Each arm of our drone ends in a position lamp. I need its body, which closes the arm and carries light and lens.

All lengths run outward from the arm's end. The arm is a tube of 30 mm outside and 27 mm inside. The lens is 34 mm across, its rim stands at 10 mm, and it has an M30 × 1 female thread 8 mm deep, with free room to 13 mm above its rim. The LED board is a disc of 24 mm, 1.6 mm thick, which gives off 1.2 W; two 1.4 mm leads reach it from inside the arm.

When the drone is packed, a clip holds one pair of arms by this lamp, on a diameter of 34 mm, with 20 N. It lives in rain. Make 360 a year.

Everything here is round about one axis, so the body is turned from 6061-T6, threaded and parted off in one chucking. Aluminium also takes the LEDs' 1.2 W, and stands the clip's grip.

A spigot of 26.8 mm, 12 mm long, is bonded in the tube. Next comes a plain band of 34 mm, 10 mm long: it fills the space up to the lens's rim, flush with the lens, and gives the clip metal to hold.

The M30 × 1 thread follows, after a 2 mm relief that gives the threading tool room. The body ends at 17 mm, so it stays 1 mm short of the end of the lens's thread, and the rim seats first. The lens is screwed on with silicone sealant, as a dry thread and rim would let the rain creep in to the board. The board lies in a recess of 24.4 mm, 1 mm deep, which centres it. A 12 mm bore brings the leads through from behind.

CAD program (CadQuery, mm):

```python
"""Lamp body."""

import cadquery as cq

LEAD_IN = 0.5
LAMP_D, LAMP_FLANGE = 34, 10
LAMP_SPIGOT_D, LAMP_SPIGOT_L, LAMP_BORE = 26.8, 12, 12
LAMP_THREAD_D, LAMP_PITCH, LAMP_FACE, LAMP_RELIEF_D, LAMP_RELIEF_L = 30, 1, 17, 28.4, 2  # M30 x 1
LED_SEAT_D, LED_SEAT_DEPTH = 24.4, 1


def half_section(outside, inside):
    """The section of a turned piece, from its outside and its bore as (diameter, z), both in rising z."""
    return cq.Workplane("XZ").polyline([(d / 2, z) for d, z in [*outside, *reversed(inside)]]).close()


LAMP_OUTSIDE = [(LAMP_SPIGOT_D - 2 * LEAD_IN, -LAMP_SPIGOT_L), (LAMP_SPIGOT_D, LEAD_IN - LAMP_SPIGOT_L), (LAMP_SPIGOT_D, 0), (LAMP_D, 0), (LAMP_D, LAMP_FLANGE),
                (LAMP_RELIEF_D, LAMP_FLANGE), (LAMP_RELIEF_D, LAMP_FLANGE + LAMP_RELIEF_L), (LAMP_THREAD_D, LAMP_FLANGE + LAMP_RELIEF_L),
                (LAMP_THREAD_D, LAMP_FACE - LAMP_PITCH), (LAMP_THREAD_D - 2 * LAMP_PITCH, LAMP_FACE)]
LAMP_INSIDE = [(LAMP_BORE, -LAMP_SPIGOT_L), (LAMP_BORE, LAMP_FACE - LED_SEAT_DEPTH), (LED_SEAT_D, LAMP_FACE - LED_SEAT_DEPTH), (LED_SEAT_D, LAMP_FACE)]

result = half_section(LAMP_OUTSIDE, LAMP_INSIDE).revolve(360, (0, 0, 0), (0, 1, 0))
```
